Behind the lower half of a waffle iron, oil and batter drip from the rear edge and from the open lid, and have to be led into a drip tray. The housing's back wall is flat stainless, 304 wide, from 18 to 58 mm above the deck. Taking the wall's middle as datum, drips fall between 6 and 36 mm behind it, up to 158 mm to either side. The tray's side strips begin 140 mm to either side and reach 31 mm behind the wall; the tray's lip there is 8 mm high. Hinge knuckles hang down to 54 mm above the deck. The part will be mounted with a fall of 2 degrees to the left. It gets hot and greasy, and we need 3,000 a year.

One fold is enough: a strip of 1.2 mm 430 stainless, laser cut and bent into an angle. A 22 mm flange lies against the housing wall and gives room for spot welds. The other leg is 40 mm wide and rises 15 degrees to the back, so drips run to the fold and along it. It reaches about 39 mm behind the wall, past the last drip at 36, and its raised edge stays below the hinge.

The length is 320 mm, and the gutter is welded on centred on the wall, so it reaches 2 mm past the last drips on either side. The tray's strips begin 280 mm apart, so both ends lie over the tray by 20 mm. At 2 degrees the fold drops 11 mm from end to end. A gutter of 290 mm, set a few millimetres to the left, would still end over the tray, but it would be too short for the open lid: it would stop about 18 mm short of the last drips on the right and 9 mm on the left, and those that fall 36 mm behind the wall would land 5 mm past the tray's strips. The flange stands 8 mm past the wall at each end, so its corners are rounded to 3 mm, like the outer corners of the floor, for the hand that wipes it.

The model, in FreeCAD:

```python
"""Gutter. Catches what runs off the plates' rear edges and the open lid, and leads it into the tray.

x = 0 is the gutter's own middle and z = 0 its fold, 28 mm above the deck; y points to the back, and the wall's face lies at y = -T / 2.
Drawn level: the fall of 2 degrees comes with mounting.
"""

from math import cos, radians, sin, tan
import FreeCAD as App
import Part
from FreeCAD import Vector

T, BEND_R = 1.2, 1.2  # sheet thickness and inside radius of the bend
GUTTER_L = 320  # 2 past the open lid's last drips at each end
GUTTER_FLANGE, GUTTER_W, GUTTER_R = 22, 40, 3
GUTTER_RISE = 15


def polar(r, angle, center=Vector(0, 0, 0)):
    return center + Vector(0, r * cos(radians(angle)), r * sin(radians(angle)))


# the bend runs from the upright flange (180 degrees) to the rising floor
mid_r = BEND_R + T / 2
bend = Vector(0, mid_r, mid_r * tan(radians(45 + GUTTER_RISE / 2)))
bend_mid, bend_end = 225 + GUTTER_RISE / 2, 270 + GUTTER_RISE
tip = polar(GUTTER_W, GUTTER_RISE)

outer = [
    Vector(0, -T / 2, GUTTER_FLANGE),
    Vector(0, -T / 2, bend.z),
    polar(BEND_R + T, bend_end, bend),
    polar(T / 2, GUTTER_RISE - 90, tip),
]
inner = [
    polar(T / 2, GUTTER_RISE + 90, tip),
    polar(BEND_R, bend_end, bend),
    Vector(0, T / 2, bend.z),
    Vector(0, T / 2, GUTTER_FLANGE),
]
profile = Part.Wire([
    Part.LineSegment(outer[0], outer[1]).toShape(),
    Part.Arc(outer[1], polar(BEND_R + T, bend_mid, bend), outer[2]).toShape(),
    Part.LineSegment(outer[2], outer[3]).toShape(),
    Part.LineSegment(outer[3], inner[0]).toShape(),
    Part.LineSegment(inner[0], inner[1]).toShape(),
    Part.Arc(inner[1], polar(BEND_R, bend_mid, bend), inner[2]).toShape(),
    Part.LineSegment(inner[2], inner[3]).toShape(),
    Part.LineSegment(inner[3], outer[0]).toShape(),
])
profile.translate(Vector(-GUTTER_L / 2, 0, 0))
gutter = Part.Face(profile).extrude(Vector(GUTTER_L, 0, 0))

# the floor's raised edge and the flange's top: their corners are the only edges as short as the sheet is thick
corners = [e for e in gutter.Edges if abs(e.Length - T) < 1e-4]
gutter = gutter.makeFillet(GUTTER_R, corners)

result = gutter
Part.show(result)
```
